As a burette fills through a nozzle in its head, its air must get out at the top without carrying solution with it.

- Datum: the seam on a side tube of the burette's head, 7 mm outside and 4.5 mm bore, rising outward at 40°.
- The burette's axis is 16 mm behind the seam. A 7 mm filling tube comes down along that axis from an arch on the far side, whose centreline reaches about 32 mm above the seam; stay clear of it.
- Passes about 3 mL of air a second, in either direction, always open.
- Splashes from filling must be caught and run back.
- Silver nitrate or iodine solution may wet it, and light must be kept out.
- Yearly need: 2,000.

Splashes run back only if every part of the path falls toward the burette. The piece therefore carries on up the 40° slope, turns upright through a 12 mm radius bend, and ends in a mouth that faces upward.

Above the elbow the tube is blown into a bulb about 17 mm across. Air slows there, and drops settle on its wall and drain down the stem. The neck over the bulb narrows again before the mouth flares to 12 mm.

The 4.5 mm bore is carried through from the side tube; at 3 mL/s the air moves at only 0.2 m/s. The upright stands about 6 mm further out than the seam, which keeps the bulb clear of the arching tube.

Amber glass, 7 mm tube with a 1.25 mm wall, is blown and flared on the lathe, and the elbow is rounded by hand.

CAD program (build123d, mm):

```python
"""Head vent, from the corner of its elbow, with z up; the seam lies 7.5 mm back down the slope, toward +x."""

from math import cos, radians, sin
from build123d import *

def step(start, length, angle):
    """The point that lies length from start, at an angle above the horizontal."""
    return start[0] + length * cos(radians(angle)), start[1] + length * sin(radians(angle))


def inside(outer, wall):
    """The room within an outline; it runs on past an open end."""
    points = [Vector(row[:2]) for row in outer]
    ways = [(b - a).normalized() for a, b in zip(points, points[1:])]
    rows = []
    for row, point, a, b in zip(outer, points, ways[:1] + ways, ways + ways[-1:]):
        moved = point + Vector(-a.Y - b.Y, a.X + b.X) * wall / (1 + a.dot(b))
        rows.append((moved.X, moved.Y, *(r - wall if a.cross(b).Z > 0 else r + wall for r in row[2:])))
    return [(rows[0][0], outer[0][1] - 1), *rows, (rows[-1][0], outer[-1][1] + 1)]


THIN_D, THIN_WALL, THIN_BEND = 7, 1.25, 12  # the tubing's diameter, wall and bend radius
THIN_R = THIN_D / 2
VENT_RISE = 140
VENT_ELBOW = 7.5
VENT = [(THIN_R, VENT_ELBOW), (THIN_R, 18, 2), (11, 26, 7), (4.2, 33.5, 2), (6, 41)]
VENT_PATH = [step((0, 0), -VENT_ELBOW, VENT_RISE), (0, 0), (0, VENT_ELBOW)]


def turned(rows):
    """An outline, closed to the axis and revolved about z."""
    rows = [(0, rows[0][1])] * (rows[0][0] > 0) + rows + [(0, rows[-1][1])] * (rows[-1][0] > 0)
    with BuildPart(mode=Mode.PRIVATE) as body:
        with BuildSketch(Plane.XZ) as half:
            Polygon(*(row[:2] for row in rows), align=None)
            for r, z, radius in (row for row in rows if len(row) == 3):
                fillet(half.vertices().sort_by_distance((r, z))[0], radius)
        revolve(axis=Axis.Z)
    return body.part


def hollow(outer, room, arms=()):
    """A hollow round body, with side arms if any are given."""
    with BuildPart(mode=Mode.PRIVATE) as body:
        add([turned(outer), *(place * turned(outline) for place, outline, _ in arms)])
        add([turned(room), *(place * turned(bore) for place, _, bore in arms if bore)], mode=Mode.SUBTRACT)
    return body.part


def bent(points, radius, d, wall):
    """A tube through (x, z) points, bent at each of them."""
    with BuildPart(mode=Mode.PRIVATE) as tube:
        with BuildLine(Plane.XZ) as path:
            FilletPolyline(*points, radius=radius)
        with BuildSketch(Plane(path.line @ 0, z_dir=path.line % 0)):
            Circle(d / 2)
            Circle(d / 2 - wall, mode=Mode.SUBTRACT)
        sweep(path=path.line)
    return tube.part


with BuildPart() as vent:
    add(hollow(VENT, inside(VENT, THIN_WALL)))
    add(bent(VENT_PATH, THIN_BEND, THIN_D, THIN_WALL))

result = vent.part
```
